Two uprights frame the taller side wall of an outdoor cat house, 4,000 a year in all, each standing between the wall's rails and a corner post. Heights are from the ground: 18 mm thick rails meet one edge at 74 to 104, 397 to 427 and 751 to 781 mm, and they and the boards between them end in 9 mm thick tongues 7.5 mm long; the post lies flat against the opposite edge, 30 mm away, and is 18 mm thick with 4 mm holes at 178 and 676 mm on the middle of the wall's thickness. The roof's underside is 785 mm up, the ground is wet, and a loaded floor can bring 150 N down through either of the lower rails.

The post beside it already reaches the ground, so this upright stops at 74 mm with the bottom rail and stays out of the wet. It ends at 781 mm, 4 mm under the roof. It is planed spruce, 30 x 18 mm, painted.

A groove 9.6 mm wide and 8 mm deep runs the full length of the inner edge and takes boards and rail tongues. As nothing interrupts it, it can be cut in one straight pass.

Three countersunk holes for 3.5 x 45 screws go in from the outer edge at 85, 413 and 770 mm, one into each rail end. Their heads sit flush, so the post closes flat over them. Between them, at 178 and 676 mm, are pilot holes 17.5 mm deep for 3.5 x 35 screws through the post. The two sets are at least 90 mm apart, which keeps the edge from splitting.

The model, in FreeCAD:

```python
"""High stile, lying along x: x is the height above the ground."""

import FreeCAD as App
import Part
from FreeCAD import Vector

frame_w, frame_t, ease = 30, 18, 1.5
bottom_z = 74
middle_z = 397
top_rail_z = 751  # leaves an air gap under the roof
groove_d = 8
fit = 0.6
head_d = 10
corner_screw_z = (178, 676)
slat_t = 9
frame_screw = (3.5, 45)
corner_screw = (3.5, 35)
pilot_d, clear_d = {3: 2, 3.5: 2.5, 4.2: 3.2}, {3: 3.5, 3.5: 4}
groove_w = slat_t + fit
half, core = frame_w / 2, (frame_w - groove_d) / 2  # a member's centre, and the middle of the wood behind its groove
middle_core = (frame_w + head_d - groove_d) / 2  # above a middle rail's underside, half way between its grooves
through = 2000


def stock(start, end, w=frame_w, t=frame_t, r=ease):
    """Planed timber along x."""
    timber = Part.makeBox(end - start, w, t, Vector(start, -w / 2, -t / 2))
    long_edges = [e for e in timber.Edges if abs(e.tangentAt(e.FirstParameter).x) > 0.99]
    return timber.makeFillet(r, long_edges)


def pilot_depth(screw, passes):
    """Pilot holes for a screw that first passes through so much of other pieces; ten diameters deep at most."""
    return min(screw[1] - passes + 0.5, 10 * pilot_d[screw[0]])


def stile_screw_z(top_rail, top):
    return bottom_z + core, middle_z + middle_core, (top_rail + groove_d + top) / 2


high_top = (top_rail_z, top_rail_z + frame_w)


def stile(top_rail, top):
    groove = Part.makeBox(through, 2 * groove_d, groove_w, Vector(-through / 2, -half - groove_d, -groove_w / 2))
    inward = Vector(0, -1, 0)
    cutters = [groove]
    for z in stile_screw_z(top_rail, top):
        outer_edge = Vector(z, half, 0)
        head_r = frame_screw[0]
        cutters.append(Part.makeCylinder(clear_d[frame_screw[0]] / 2, frame_w, outer_edge, inward))
        cutters.append(Part.makeCone(head_r, 0, head_r, outer_edge, inward))
    for z in corner_screw_z:
        depth = pilot_depth(corner_screw, frame_t)
        cutters.append(Part.makeCylinder(pilot_d[corner_screw[0]] / 2, depth, Vector(z, half, 0), inward))

    shape = stock(bottom_z, top)
    for cutter in cutters:
        shape = shape.cut(cutter)
    return shape.removeSplitter()


result = stile(*high_top)
Part.show(result)
```
